Granules of 1 to 5 mm leave a farm drone's feeder through a 76 mm opening in an upright plate, and this part flings them out over the field at 0.5 kg/s; its motor's axis stands square to the plate, 36 mm beside the opening's centre. Measured from the plate, the 8 mm shaft begins at 17 mm, with a flat 3 mm from its axis and an M4 thread in its end, and a fixed guard round it all is 165 mm wide inside, narrows by 2° a side and closes at 33 mm; below, it is open over 100° of its round, up to 28 mm from the plate, to let the granules out. The motor gives 0.35 N m, 0.9 at peak, and up to 3,000 rpm; one of the pair on each aircraft turns left and the other right, and 8,000 are needed a year.

Since the two turn opposite ways, I make the vanes straight and radial, and one mould serves both sides.

Six vanes run from 15 to 75 mm radius, so they sweep nearly the whole opening. They are 19 mm deep and start 6 mm from the plate, 1 mm more than the largest granule. With a gap of only 3 mm, granules slightly over that size could wedge between a vane's edge and the plate, and stall the disc as it starts. Behind them a back plate, 152 mm across and 3 mm thick, keeps the granules from drifting towards the motor. Its edge clears the guard by 5.5 mm, more than the largest granule.

Unfilled nylon is tough under the steady pelting. The loads are small: at 3,000 rpm the rim runs at 24 m/s, and density times speed squared gives under 1 MPa.

The motor is what runs short. Bringing the granules up to the speed of the vanes' tips takes flow times angular speed times radius squared: 0.5 × 314 × 0.075² = 0.88 N m at 3,000 rpm, against the 0.35 N m that it can keep up. So I ask the drives' programmer to hold the disc to 1,000 rpm at full feed, which takes 0.29 N m; the tips then run at 8 m/s, and the throw is shorter. 3,000 rpm is only for feeds up to 0.17 kg/s, which take 0.30 N m.

The hub has a flat to match the shaft's, which takes the torque, and a 3 mm floor that an M4 screw clamps against the shaft's end. With the guard off, one screw frees the disc for cleaning or changing.

CAD program (OpenSCAD, mm):

```openscad
// Throwing disc.

$fn = 96;

CLEAR_4 = 4.5;  // clearance hole for M4
DRAFT = 1;
DISC_D = 152;
DISC_BACK = 25;
DISC_VANE_Z = 6;  // the largest granule, 5 mm, passes between vanes and plate
DISC_HUB_Z = 14;
DISC_SHAFT = 8;

eps = 0.01;
root = 1;  // how far hub and vanes reach into the plate

// A round with one flat, so far from its middle.
module flatted(d, flat) {
    difference() {
        circle(d = d);
        translate([flat, -d]) square([d, 2 * d]);
    }
}

// A bar, w by h at z = 0, that hangs down and whose sides lean in by the draft.
module drafted(w, h, depth, draft) {
    foot = [w, h] + 2 * root * tan(draft) * [1, 1];
    tip = [w, h] - 2 * depth * tan(draft) * [1, 1];
    translate([0, 0, root])
        mirror([0, 0, 1])
            linear_extrude(depth + root, scale = [tip.x / foot.x, tip.y / foot.y])
                square(foot, center = true);
}

// A round boss, d wide at z = 0, that hangs down and narrows by the draft.
module post(d, length, draft) {
    translate([0, 0, -length])
        cylinder(h = length + root,
                 r1 = d / 2 - length * tan(draft),
                 r2 = d / 2 + root * tan(draft));
}

difference() {
    union() {
        translate([0, 0, DISC_BACK]) {
            cylinder(d = DISC_D, h = 3, $fn = 360);
            post(15, DISC_BACK - DISC_HUB_Z, DRAFT);
            for (k = [0:5])
                rotate(60 * k)
                    translate([DISC_D / 4 + 7, 0, 0])
                        drafted(DISC_D / 2 - 16, 3, DISC_BACK - DISC_VANE_Z, DRAFT);
        }
    }
    translate([0, 0, DISC_HUB_Z + 3])
        linear_extrude(DISC_BACK)
            flatted(DISC_SHAFT + 0.1, DISC_SHAFT / 2 - 0.95);
    translate([0, 0, DISC_HUB_Z - eps])
        cylinder(d = CLEAR_4, h = 3 + 2 * eps);
}
```
